This bracket holds a low-profile PCI Express card in a server chassis and lets its cooling air out. We need 20,000 a year.

Datum, in mm: x from the board's end, y up from the finger edge, z out from the component face.

- **Chassis:** outer face at x = -1.9; sheet 0.81 to 0.86; width z = -2.84 to 15.58, but the top flange runs from 1.3 to 17.76. Tongue 10.2 wide, centred at z = 6.37, ending at y = -10.8, its last 5.0 bent 5° outward. The top flange seats at y = 68.4 and reaches 11.43 outward. A dimple, 1.6 across its tip, stands 0.7 below that seat, 8.0 out from the outer face at z = 4.8. The flange's screw slot is 4.42 wide, 6.35 out from the outer face, closed at z = 12.1 and open toward +z.
- **Board:** back face at z = -1.57; 3.2 holes at x = 7.5, y = 9.35 and 63.25, for M3 screws from the front. Nothing may stand over 2.67 behind the board.
- **Lights:** two 2.5 round noses at z = 4.5, y = 40 and 55.
- **Air:** about 0.6 l/s, indoors.

The chassis fixes the outline, so the free choices are the board fixing, the vents and the stiffening. I use 0.86 DC01 steel, stamped in a progressive die and nickel-plated.

Two ears fold behind the board. Flat sheet would give an M3 screw only 0.86 of thread, so collars are drawn 1.0 further and tapped. That makes 1.86, or 0.62 diameters. It is short, but stays inside the 2.67 limit.

Twenty-six hexagons, 3.2 across flats at 4.5 pitch, open about 230 mm². At 0.6 l/s the air passes at 2.6 m/s. The 1.3 webs are wider than the sheet is thick, which suits piercing. The pattern leaves room for two 3.1 light holes, each 0.3 clear of its nose all round.

A lip 4.0 deep stiffens the long free edge and stays within the 18.42 width. Reliefs 1.4 wide at its ends keep the bend from tearing the web.

The model, in CadQuery:

```python
"""Bracket, with its web flat on z = 0 and its outer face up.

Here x is the datum's z, y is the datum's y, and z = 0.86 is the outer face at the datum's x = -1.9.
"""

import math

import cadquery as cq

BOARD_T = 1.57
KEY_X = 57.15
BRACKET_SCREW_X = 7.5
BRACKET_SCREW_YS = (9.35, 63.25)
M3 = 3.0
SHEET, BEND_R = 0.86, 0.5
BRACKET_FACE = KEY_X - 59.05
BRACKET_W, BRACKET_H, BRACKET_X0, TIP_Y = 18.42, 79.2, -2.84, -10.8
BRACKET_X1 = BRACKET_X0 + BRACKET_W
TONGUE_W, TONGUE_TOP, TIP_L, TIP_ANGLE = 10.2, -3.1, 5.0, 5
TOP_X0, TOP_X1, TOP_L = 1.3, BRACKET_X0 + 20.6, 11.43
SLOT_W, SLOT_OUT, SLOT_X = 4.42, 6.35, 14.3
DIMPLE_D, DIMPLE_H, DIMPLE_OUT, DIMPLE_X = 1.6, 0.7, 8.0, 4.8
LIP_Y0, LIP_Y1, LIP_L = 6.6, 62.6, 4.0
EAR_W, EAR_L, EAR_STRIP_L, COLLAR_H = 7.95, 13.4, 4.5, 1.0  # behind the board, inside the standard's 2.67
RELIEF_W, RELIEF_DEEP = 1.4, 0.9
VENT_AF, VENT_X, VENT_Y, VENT_PITCH_X, VENT_PITCH_Y = 3.2, 2.75, 2.0, 4.5, 3.9  # one thickness clear of the lip's bend
VENT_ROWS = {0: (0, 1), 1: (0.5, 1.5), 2: (0, 1), 3: (0.5, 1.5), 4: (0, 1, 2), 5: (0.5, 1.5), 6: (0, 1, 2), 9: (1.5,),
             10: (2,), 11: (1.5,), 12: (2,), 13: (1.5,), 14: (2,), 15: (0.5, 1.5), 16: (0, 1)}
VENTS = [(VENT_X + c * VENT_PITCH_X, VENT_Y + row * VENT_PITCH_Y) for row, columns in VENT_ROWS.items() for c in columns]
LIGHT_YS = (55.0, 40.0)
LIGHT_Z = 4.5
LIGHT_HOLE = 3.1


def outline(corners):
    """A face through (x, y) or (x, y, radius) corners."""
    points = [c[:2] for c in corners]
    shape = cq.Sketch().polygon(points + points[:1])
    for x, y, r in (c for c in corners if len(c) == 3):
        shape = shape.vertices(cq.selectors.NearestToPointSelector((x, y, 0))).fillet(r).reset()
    return shape


BEND_OUT = BEND_R + SHEET
EAR_ROOT, LIP_ROOT = BEND_R - BOARD_T, BRACKET_X1 - BEND_OUT
TOP_ROOT, TIP_ROOT = TIP_Y + BRACKET_H - BEND_R, TIP_Y + TIP_L
EAR_Y0, EAR_Y1 = BRACKET_SCREW_YS[0] - EAR_W / 2, BRACKET_SCREW_YS[1] + EAR_W / 2
TONGUE_INSET = (BRACKET_W - TONGUE_W) / 2
TONGUE_X0, TONGUE_X1, SHOULDER_Y = BRACKET_X0 + TONGUE_INSET, BRACKET_X1 - TONGUE_INSET, TONGUE_TOP + TONGUE_INSET
COLLARS = [(y, BRACKET_SCREW_X - BRACKET_FACE - BEND_OUT) for y in BRACKET_SCREW_YS]
DIMPLE = (DIMPLE_X, DIMPLE_OUT - BEND_R)


def bracket_flaps():
    lip, ear, strip, top = (length - BEND_OUT for length in (LIP_L, EAR_L, EAR_STRIP_L, TOP_L + SHEET))
    s0, s1 = (SLOT_OUT - BEND_R + side * SLOT_W / 2 for side in (-1, 1))
    end, r = SLOT_X - SLOT_W / 2, SLOT_W / 2 - 0.1
    return {
        "lip": ((LIP_ROOT, 0), -90, -90, [(-LIP_Y0, 0), (-LIP_Y0, lip, 1.0), (-LIP_Y1, lip, 1.0), (-LIP_Y1, 0)]),
        "top": ((0, TOP_ROOT), 0, 90, [(TOP_X1, 0), (TOP_X1, s0, 0.8), (end, s0, r), (end, s1, r), (TOP_X1, s1, 0.8), (TOP_X1, top, 1.2),
                                       (TOP_X0, top, 1.2), (TOP_X0, 0)]),
        "ears": ((EAR_ROOT, 0), 90, -90, [(EAR_Y1, 0), (EAR_Y1, ear, 1.3), (EAR_Y1 - EAR_W, ear, 1.3), (EAR_Y1 - EAR_W, strip, 1.0),
                                          (EAR_Y0 + EAR_W, strip, 1.0), (EAR_Y0 + EAR_W, ear, 1.3), (EAR_Y0, ear, 1.3), (EAR_Y0, 0)]),
        "tip": ((0, TIP_ROOT), 180, TIP_ANGLE, [(-TONGUE_X0, 0), (-TONGUE_X0, TIP_L, 1.9), (-TONGUE_X1, TIP_L, 1.9), (-TONGUE_X1, 0)])}


def bracket_web():
    """The web's edge, as the run of corners that leads up to each flap."""
    lip, ear, r = LIP_ROOT - RELIEF_DEEP, EAR_ROOT + RELIEF_DEEP, 0.5
    below_lip, above_lip, below_ear = LIP_Y0 - RELIEF_W, LIP_Y1 + RELIEF_W, EAR_Y0 - RELIEF_W
    return {
        "lip": [(TONGUE_X1, TIP_ROOT), (TONGUE_X1, TONGUE_TOP, 1.3), (BRACKET_X1, SHOULDER_Y, 1.3), (BRACKET_X1, below_lip, r),
                (lip, below_lip, r), (lip, LIP_Y0, r), (LIP_ROOT, LIP_Y0)],
        "top": [(LIP_ROOT, LIP_Y1), (lip, LIP_Y1, r), (lip, above_lip, r), (BRACKET_X1, above_lip, r),
                (TOP_X1, above_lip + TOP_X1 - BRACKET_X1, r), (TOP_X1, TOP_ROOT)],
        "ears": [(TOP_X0, TOP_ROOT), (TOP_X0, EAR_Y1, r), (EAR_ROOT, EAR_Y1)],
        "tip": [(EAR_ROOT, EAR_Y0), (ear, EAR_Y0, r), (ear, below_ear, r), (BRACKET_X0, below_ear, 1.0), (BRACKET_X0, SHOULDER_Y, 1.3),
                (TONGUE_X0, TONGUE_TOP, 1.3), (TONGUE_X0, TIP_ROOT)]}


vent_r = VENT_AF / math.sqrt(3)
vent_corners = [(vent_r * math.cos(math.radians(a)), vent_r * math.sin(math.radians(a))) for a in range(30, 390, 60)]
vent = cq.Workplane().polyline(vent_corners).close().extrude(SHEET).val()
vents = cq.Workplane().pushPoints(VENTS).eachpoint(lambda place: vent.moved(place))
bracket = (
    cq.Workplane()
    .placeSketch(outline([corner for run in bracket_web().values() for corner in run]))
    .extrude(SHEET)
    .cut(vents)
    .cut(cq.Workplane().pushPoints([(LIGHT_Z, y) for y in LIGHT_YS]).circle(LIGHT_HOLE / 2).extrude(SHEET))
)

faces = {}
for name, (root, heading, fold, corners) in bracket_flaps().items():
    frame = cq.Location((*root, 0), (0, 0, 1), heading)
    centre = BEND_OUT if fold > 0 else -BEND_R
    bend = (
        cq.Workplane(cq.Plane(frame * cq.Plane.named("XZ").location))
        .moveTo(corners[-1][0], 0)
        .rect(corners[0][0] - corners[-1][0], SHEET, centered=False)
        .revolve(abs(fold), (0, centre), (fold, centre))
    )
    turn = cq.Location((0, 0, centre), (1, 0, 0), fold) * cq.Location((0, 0, -centre))
    faces[name] = cq.Plane(frame * turn)
    flap = cq.Workplane(faces[name]).placeSketch(outline(corners)).extrude(SHEET)
    bracket = bracket.union(bend).union(flap)

# drawn collars, tapped M3 where the standard has 4-40
collars = cq.Workplane(faces["ears"]).pushPoints(COLLARS)
bracket = bracket.union(collars.circle((M3 + SHEET) / 2).extrude(SHEET + COLLAR_H, combine=False))
bracket = bracket.cut(collars.circle(M3 / 2).extrude(SHEET + COLLAR_H, combine=False))

dimple = cq.Solid.makeCone(DIMPLE_D / 2 + DIMPLE_H, DIMPLE_D / 2, DIMPLE_H)
top_face = faces["top"].location
bracket = bracket.union(cq.Workplane(obj=dimple.moved(top_face * cq.Location((*DIMPLE, SHEET)))))
bracket = bracket.cut(cq.Workplane(obj=dimple.moved(top_face * cq.Location((*DIMPLE, 0)))))

result = bracket
```
